Design the window of a toy robot's face. Two infrared emitters and two receivers (940 nm) work through it, and two lit eyes shine through it. In daylight it should hide the parts behind.

Datum: the centre of the bezel, z forward.
- Bezel opening: 70.9 x 45.0 mm, a superellipse of exponent 3.2. Behind it is a groove of 74.1 x 48.2, from z = -2.3 at its ends, and -1.9 in the middle, back to a mask at -3.5. The head is moulded in a left and a right half, so for draft the upper and lower edges of both close in toward the ends, by 0.3 at the corners.
- Eyes: ovals of 15.5 x 19.9, centred 15.8 to each side and 3 up, reaching z = 0.2.
- Button: comes through from behind. It is a trapezoid from 12.1 up, 10.2 wide, to 19.7 up, 15.6 wide, with its corners rounded by 0.9.
- Sound hole: 2 across, 6.3 below the centre.

The toy will fall on its face from a table. 100,000 are needed a year.

Smoked polycarbonate dims daylight, passes near infrared, and survives a fall on the face better than acrylic. The tint must be a dye that passes 940 nm; carbon black would block it. It is injection moulded, which gives the clear, curved skin directly.

The window is a cushion, 70.6 x 44.1, whose crown stands 4 in front of the bezel. The bulge stiffens it, and it makes room for the eyes, which it clears by about 0.2 at their upper outer edges. The wall is 1.2 at the crown and 1.4 at the sides, thin enough for the light.

A flange, 1.6 wide and 1.2 thick, fills the space between the groove's shoulder and the mask at the ends; in the middle, 0.4 is left in front of it. Once the head closes, the visor is trapped and needs no glue or screws. A blow presses it back onto the mask over the whole rim.

The height is set by the four corners, where the opening and the groove close in. A visor 44.4 high would clear them there by only 0.02 to 0.03, less than two such mouldings vary, so the head might not close. At 44.1 about 0.12 is left. The mask has the flange's outline and lies in the same groove, so its designer is asked to make it 0.3 lower too, 47.3 high.

The button's opening follows its outline with 0.2 of play all round, and the sound hole is 2 across. At both, the mould's halves meet within the wall, so neither needs a slide.

The part in FreeCAD (millimetres):

```python
"""Visor."""

import math
import FreeCAD as App
import Part
from FreeCAD import Vector

PLAY = 0.2  # of a running fit
VISOR_A, VISOR_B, VISOR_N = 35.3, 22.05, 3.2  # leaves 0.12 at the corners, where the head's opening and groove close in
VISOR_RIM, VISOR_CROWN, VISOR_WALL, VISOR_FLANGE = -0.5, 4, 1.4, 1.6
SEAT_Z = -2.3
MASK_Z = -3.5
PORT_Y, PORT_D = -6.3, 2
BUTTON = [(-5.1, 12.1), (5.1, 12.1), (7.8, 19.7), (-7.8, 19.7)]


def full(angle, n):
    """A point of the unit superellipse of fullness n."""
    c, s = math.cos(math.radians(angle)), math.sin(math.radians(angle))
    r = (abs(c) ** n + abs(s) ** n) ** (-1 / n)
    return r * c, r * s


def oval(a, b, n, z=0):
    """A closed superellipse about the z axis."""
    points = [Vector(a * u, b * v, z) for u, v in (full(k * 10, n) for k in range(36))]
    curve = Part.BSplineCurve()
    curve.interpolate(Points=points, PeriodicFlag=True, Parameters=[float(k) for k in range(37)])
    return Part.Wire([curve.toShape()])


def dome(lift=0.0, wall=0.0):
    """The visor's cushion, from its rim to its crown."""
    sections = [
        oval(
            (VISOR_A - wall) * s,
            (VISOR_B - wall) * s,
            2 + (VISOR_N - 2) * s,
            lift + VISOR_RIM + (VISOR_CROWN - VISOR_RIM) * (1 - s * s),
        )
        for s in (1, 0.85, 0.7, 0.55, 0.4, 0.25, 0.1)
    ]
    return Part.makeLoft(sections, True, False, False, 8)


def oval_pad(a, b, z, depth):
    """A superellipse at height z, extruded along the z axis."""
    return Part.Face(oval(a, b, VISOR_N, z)).extrude(Vector(0, 0, depth))


def button_pad(gap, z, depth):
    """The button's outline, widened by the gap and extruded, with round corners."""
    corners = [Vector(x, y, z) for x, y in BUTTON]
    face = Part.Face(Part.makePolygon(corners + corners[:1])).makeOffset2D(gap, 2)
    solid = face.extrude(Vector(0, 0, depth)).Solids[0]
    upright = [e for e in solid.Edges if e.BoundBox.ZLength > depth / 2]
    return solid.makeFillet(0.9 + gap, upright)


visor = dome()
visor = visor.fuse(oval_pad(VISOR_A, VISOR_B, VISOR_RIM, SEAT_Z - VISOR_RIM))
visor = visor.fuse(oval_pad(VISOR_A + VISOR_FLANGE, VISOR_B + VISOR_FLANGE, SEAT_Z, MASK_Z - SEAT_Z))
visor = visor.cut(dome(-VISOR_WALL + 0.2, VISOR_WALL))
visor = visor.cut(oval_pad(VISOR_A - VISOR_WALL, VISOR_B - VISOR_WALL, VISOR_RIM - VISOR_WALL + 0.2, -3))
visor = visor.cut(button_pad(PLAY, -1.6, 6))
visor = visor.cut(Part.makeCylinder(PORT_D / 2, 6, Vector(0, PORT_Y, 0)))

result = visor
Part.show(result)
```
